If a robot's controller fails, a steel pin in the elbow joint runs to the end of its groove. Between the two we want a sacrificial piece, one at each end, 2,000 a year in all.

The pin is 12 mm across and moves on a 50 mm radius about the elbow axis. The groove follows that arc, 12.6 wide and 5.5 deep, and the pin reaches 5 into it. The pin must meet your piece when its centre is 12 mm, in a straight line, from the centre of the groove's round end. Near that end the groove widens toward the axis, so there is space to swell.

The piece must survive the drive pushing at its peak, 90 Nm, without lasting harm. In a crash it must absorb 12 J by deforming, to spare the casting, and then be cheap to replace. It will be glued in.

It must be firm at 90 Nm and yield beyond that, so I use PA6, which yields at about 75 MPa dry, and at about 45 MPa once it has taken up moisture from the air. The pin's force is 90 / 0.05 = 1,800 N.

The block is a piece of the groove's own arc, 12 mm wide and 5 thick, as deep as the pin reaches. It lies on the groove's floor, and the pin's tip runs 0.5 mm above that, so the two meet over 4.5 mm of depth. A hollow of the pin's radius spreads the contact over 9.75 mm of width: 1,800 / (9.75 × 4.5) = 41 MPa. That is 55% of the dry yield but 91% of the moist one, so the block holds, with little to spare. The far end is round and bears on the groove's round end. From hollow to nose there are 12.3 mm of nylon.

In a crash the pin crushes the nylon over its full width, at 12 × 4.5 × 75 = 4.05 kN dry or 12 × 4.5 × 45 = 2.4 kN moist, so 12 J takes about 3 mm of crushing dry and 5 mm moist, and the nylon swells into the space beside it.

Both faces are flat and alike, so the same block, turned over, fits the other end. It is milled from plate.

The model, in build123d:

```python
"""J3 crush block."""

import math
from functools import cache
from typing import NamedTuple
from build123d import *

def sin(angle):
    return math.sin(math.radians(angle))


def cos(angle):
    return math.cos(math.radians(angle))


def angles_on(diameter, angles, centre=(0, 0)):
    return [(centre[0] + diameter / 2 * cos(a), centre[1] + diameter / 2 * sin(a)) for a in angles]


def swung(point, angle):
    """A point, turned about the origin."""
    return point[0] * cos(angle) - point[1] * sin(angle), point[0] * sin(angle) + point[1] * cos(angle)


FLOAT = 0.5
HUB_HALF = 70
ELBOW_HALF = 66
WRIST_HALF = 36


class Stop(NamedTuple):
    """A pin in the arm of a fork; its tip runs in an arc groove in the face of the link inside."""

    radius: float
    angle: float
    pin: float
    length: float
    face: float
    reach: float
    groove: float
    buffer: float  # from the pin's middle to the middle of the groove's round end
    hands: tuple

    @property
    def at(self):
        return swung((self.radius, 0), self.angle)

    @property
    def seat(self):
        return self.face + self.length - self.reach

    @property
    def floor(self):
        return self.face - self.reach - FLOAT

    def turn(self, way):
        """The angle of that way along the groove."""
        return 2 * math.degrees(math.asin(way / 2 / self.radius))


STOPS = dict(J2=Stop(66.5, -45, 12, 40, HUB_HALF, 8, 12.6, 18, (1, -1)), J3=Stop(50, -35, 12, 20, ELBOW_HALF, 5, 12.6, 12, (-1,)), J5=Stop(37, 180, 6, 16, WRIST_HALF, 5, 10.2, 8, (-1,)))
BLOCK_HORNS = 3.5


def discs(diameter, points=((0, 0),)):
    with BuildSketch() as s, Locations(*points):
        Circle(diameter / 2)
    return s.sketch


def sector(radius, start, end, width):
    with BuildSketch() as s:
        with BuildLine():
            outer = CenterArc((0, 0), radius + width / 2, start, end - start)
            inner = CenterArc((0, 0), radius - width / 2, start, end - start)
            Line(outer @ 0, inner @ 0)
            Line(outer @ 1, inner @ 1)
        make_face()
    return s.sketch


@cache
def crush_block(joint):
    """It lies along the groove, with a hollow for the pin on +x; turned over, it fits the other end."""
    stop = STOPS[joint]
    end = stop.turn(stop.buffer + (stop.groove - stop.pin) / 2)
    with BuildPart() as p:
        with BuildSketch():
            add([sector(stop.radius, stop.turn(BLOCK_HORNS), end, stop.pin), discs(stop.pin, angles_on(2 * stop.radius, [end]))])
            add(discs(stop.pin, [(stop.radius, 0)]), mode=Mode.SUBTRACT)
        extrude(amount=stop.reach / 2, both=True)
    return p.part


def way(frame, *d):
    return [round(v, 6) for v in (frame * Pos(*d)).position - frame.position]


result = crush_block('J3')
```
